- Job: a pair of these is the hinge of a small weighing lever. The hinge must have no friction and no play, and must resist turning as little as possible.
- Interfaces: the fixed column ends at height 0, and the lever's underside is 3 mm above it. Their flat faces are flush. Each has an M3 screw, at −3 mm and at +6 mm, with a clamp plate 8 mm wide that reaches exactly to the edge of column or lever.
- Load: the lever stands on the pair, and each piece carries up to 6 N end-on.
- Motion: 0.24 degrees each way. In transport the lever can be shoved 0.2 mm out of line, square to the faces, and must spring back.
- Indoors, 10 to 30 °C.
- Number: 6,000 a year, two in each instrument.

A hinge without friction or play is a bending strip, here 0.1 mm thick. The shove in transport picks the alloy. With 0.2 mm across a free length of 3 mm, the strip sees up to 3 × 128,000 × 0.1 × 0.2 / 9 = 850 MPa. Phosphor bronze would stay bent. Hardened beryllium copper springs back.

The free part is necked to 5 mm, which lowers the resistance to turning. It must not buckle under the lever: even with the lever free to sway, one strip holds about 15 N against the 6 N it carries.

The neck is 4 mm long, 0.5 mm more than the gap at each end, so the wider ends start under the clamps and the strip bends over a nearly even width. Those ends are 8 mm wide, like the clamp plates, with 3.2 mm holes 9 mm apart. The strip is stamped flat, without burrs that would lift the clamps.

CAD program (FreeCAD, mm):

```python
"""Pivot strip."""

import math

import FreeCAD as App
import Part
from FreeCAD import Vector

LEAF_T = 0.1
PIVOT_TOP = 59
PIVOT_SCREW_Z = 56
LEVER_Z = 62
LEVER_T = 6
LEVER_MID = LEVER_Z + LEVER_T / 2


def outline(corners):
    """A face from corners (u, v, radius)."""
    arcs = []
    for i, (u, v, r) in enumerate(corners):
        corner = Vector(u, v, 0)
        before = Vector(*corners[i - 1][:2], 0) - corner
        after = Vector(*corners[(i + 1) % len(corners)][:2], 0) - corner
        before.normalize()
        after.normalize()
        half_angle = before.getAngle(after) / 2
        inward = before + after
        inward.normalize()
        setback = r / math.tan(half_angle)
        start = corner + before * setback
        middle = corner + inward * (r / math.sin(half_angle) - r)
        end = corner + after * setback
        arcs.append((start, middle, end))

    edges = []
    for i, (start, middle, end) in enumerate(arcs):
        edges.append(Part.Arc(start, middle, end).toShape())
        edges.append(Part.LineSegment(end, arcs[(i + 1) % len(arcs)][0]).toShape())
    return Part.Face(Part.Wire(edges))


def both_sides(corners):
    """The corners of the right half, and their mirror images."""
    return corners + [(-c[0], *c[1:]) for c in reversed(corners)]


def flexure(length, width, neck, free):
    """A strip with a screw hole at 0 and at length, necked along its free span."""
    half = [
        (width / 2, -3.5, 1),
        (width / 2, free[0] - 0.5, 0.3),
        (neck / 2, free[0] - 0.5, 0.8),
        (neck / 2, free[1] + 0.5, 0.8),
        (width / 2, free[1] + 0.5, 0.3),
        (width / 2, length + 3, 1),
    ]
    return both_sides(half), [(0, 0, 3.2), (0, length, 3.2)], LEAF_T


PIVOT_STRIP = flexure(LEVER_MID - PIVOT_SCREW_Z, 8, 5, (PIVOT_TOP - PIVOT_SCREW_Z, LEVER_Z - PIVOT_SCREW_Z))


def stamped(corners, holes, thickness):
    piece = outline(corners).extrude(Vector(0, 0, thickness))
    for x, y, d in holes:
        piece = piece.cut(Part.makeCylinder(d / 2, thickness + 2, Vector(x, y, -1)))
    return piece


result = stamped(*PIVOT_STRIP)
Part.show(result)
```
